Bare steel slots must not touch the enamelled wires of a 400 V servo motor. The core is 80 mm long and has 18 slots. Measured from the shaft's axis, a slot is 5.6 mm wide at 32 mm and 9.7 mm at its floor at 43.5 mm, with 3.8 mm corner radii there. Fifty wires of 0.9 mm are drawn into it through a mouth at the bore. A closing strip is then pushed in lengthwise and laps 3.5 mm down inside the insulation. The winding can reach 145 °C and is finally soaked in resin. Every tenth of a millimetre taken from the slot is lost to copper. We need 54,000 a year.

The liner needs voltage strength, toughness while wires are dragged over it, and class F heat resistance in little thickness. A 0.3 mm polyester laminate of fleece, film and fleece gives all three, provided that the fleece is bought already saturated with class F resin. The winding's own resin then bonds to its surface.

It is cut flat on a steel-rule die and folded hot into a U that follows the slot's sides, floor and corner radii. Lying close to the steel, it wastes no room and lets heat out of the copper.

The U is open toward the bore, so wires can enter. Its edges end 32 mm from the axis, where the slot narrows to its mouth. The closing strip then overlaps them from inside and leaves no straight path from wire to tooth.

It is 86 mm long, so it stands 3 mm out of the core at each end. That keeps the wires off the sharp edge of the stack where they bend away.

The model, in FreeCAD:

```python
"""Slot liner."""

import math
import FreeCAD as App
import Part
from FreeCAD import Vector

LAMINATIONS, LAMINATION_T = 160, 0.5
CORE_L = LAMINATIONS * LAMINATION_T
SLOTS = 18
TOOTH_W = 5.6
SLOT_ANGLE = 360 / SLOTS
SLOT_TIP, SLOT_TOP, SLOT_FLOOR, SLOT_R = 31, 32, 43.5, 3.8
PAPER_T = 0.3
LINER_OVER = 3


def tan(degrees):
    return math.tan(math.radians(degrees))


def slot_side(x, inset=0):
    """Half the slot's width at x from the axis, between parallel teeth."""
    return x * tan(SLOT_ANGLE / 2) - (TOOTH_W / 2 + inset) / math.cos(math.radians(SLOT_ANGLE / 2))


def slot_filling(inset, top=SLOT_TOP):
    """The slot from its top to its floor, less a lining."""
    floor = SLOT_FLOOR - inset
    radius = SLOT_R - inset
    turn = 90 + SLOT_ANGLE / 2  # from the floor's normal to the side's
    cx = floor - radius
    cy = slot_side(floor, inset) - radius * tan(turn / 2)

    def on_corner(degrees, side):
        a = math.radians(degrees)
        return Vector(cx + radius * math.cos(a), side * (cy + radius * math.sin(a)), 0)

    top_low = Vector(top, -slot_side(top, inset), 0)
    top_high = Vector(top, slot_side(top, inset), 0)
    low = [on_corner(a, -1) for a in (turn, turn / 2, 0)]
    high = [on_corner(a, 1) for a in (0, turn / 2, turn)]
    edges = [
        Part.LineSegment(top_low, low[0]).toShape(),
        Part.Arc(*low).toShape(),
        Part.LineSegment(low[2], high[0]).toShape(),
        Part.Arc(*high).toShape(),
        Part.LineSegment(high[2], top_high).toShape(),
        Part.LineSegment(top_high, top_low).toShape(),
    ]
    return Part.Face(Part.Wire(edges))


outside = slot_filling(0)
inside = slot_filling(PAPER_T, SLOT_TIP)

length = CORE_L + 2 * LINER_OVER
folded = outside.extrude(Vector(0, 0, length)).cut(inside.extrude(Vector(0, 0, length)))

result = folded.translated(Vector(0, 0, -length / 2))
Part.show(result)
```
